Three upright helium vessels in a compressor need closed ends. One design should serve five of these ends in each machine, which makes 10,000 a year.

- The vessel bodies are steel tubes, 114.3 mm outside, bored to 110.7 mm for a depth of 8 mm at each end. The head enters this bore.
- Internal pressure is up to 29.6 bar.
- Lower ends stand in a foot plate 3.04 mm thick with a 48 mm hole, which lies flat on the machine's deck. The head rests on the hole's upper edge and must not touch the deck.
- Above the upper ends, 49 mm are free from the tube's mouth.
- Inside are helium and some oil, outside is room air.

A flat disc of 3.04 mm sheet, held at its edge, would see 0.75 × 2.96 × (52 / 3.04)² = 650 MPa, far beyond yield. A dome carries the pressure mostly as tension. With a crown radius of 110.4 mm and a knuckle of 18.8 mm, the same sheet sees 2.96 × 110.4 × 1.36 / 6.08 = 73 MPa, where 1.36 allows for the knuckle. That is about half of DC01's lowest yield, 140 MPa.

DC01 is a sheet steel for drawing, and 10,000 a year pay for a deep-drawing tool. The blank is cut by laser, drawn and trimmed.

The crown is shallow enough for the foot: it sinks 2.6 mm into the 48 mm hole and stays 0.4 mm off the deck. A straight skirt of nearly 14 mm follows the knuckle. Eight go into the tube, with 0.3 mm of play, and the rest stays outside for the weld. The head stands 32 mm out of the tube.

The part in CadQuery (millimetres):

```python
"""Plain head."""

from math import atan2, cos, pi, sin, sqrt
import cadquery as cq

BASE_T = 3.04
HEAD_H = 40
HEAD_D = 110.4
KNUCKLE = 0.17


def sag(crown, hole):
    """How deep a dome sinks into a round hole."""
    return crown - sqrt(crown**2 - hole**2 / 4)


def dished(d, thickness, height):
    """A torispherical head with its apex on the origin, open toward +z."""
    reach, lift = d / 2 - KNUCKLE * d, KNUCKLE * d + sag(d - KNUCKLE * d, d - 2 * KNUCKLE * d)
    slant = atan2(reach, d - lift)  # from the axis to where crown meets knuckle

    def crown(angle, wall):
        return ((d - wall) * sin(angle), d - (d - wall) * cos(angle))

    def knuckle(angle, wall):
        radius = KNUCKLE * d - wall
        return (reach + radius * sin(angle), lift - radius * cos(angle))

    bend = (slant + pi / 2) / 2
    return (
        cq.Workplane("XZ")
        .moveTo(0, 0)
        .threePointArc(crown(slant / 2, 0), crown(slant, 0))
        .threePointArc(knuckle(bend, 0), (d / 2, lift))
        .lineTo(d / 2, height)
        .lineTo(d / 2 - thickness, height)
        .lineTo(d / 2 - thickness, lift)
        .threePointArc(knuckle(bend, thickness), crown(slant, thickness))
        .threePointArc(crown(slant / 2, thickness), (0, thickness))
        .close()
        .revolve(360, (0, 0, 0), (0, 1, 0))
    )


result = dished(HEAD_D, BASE_T, HEAD_H)
```
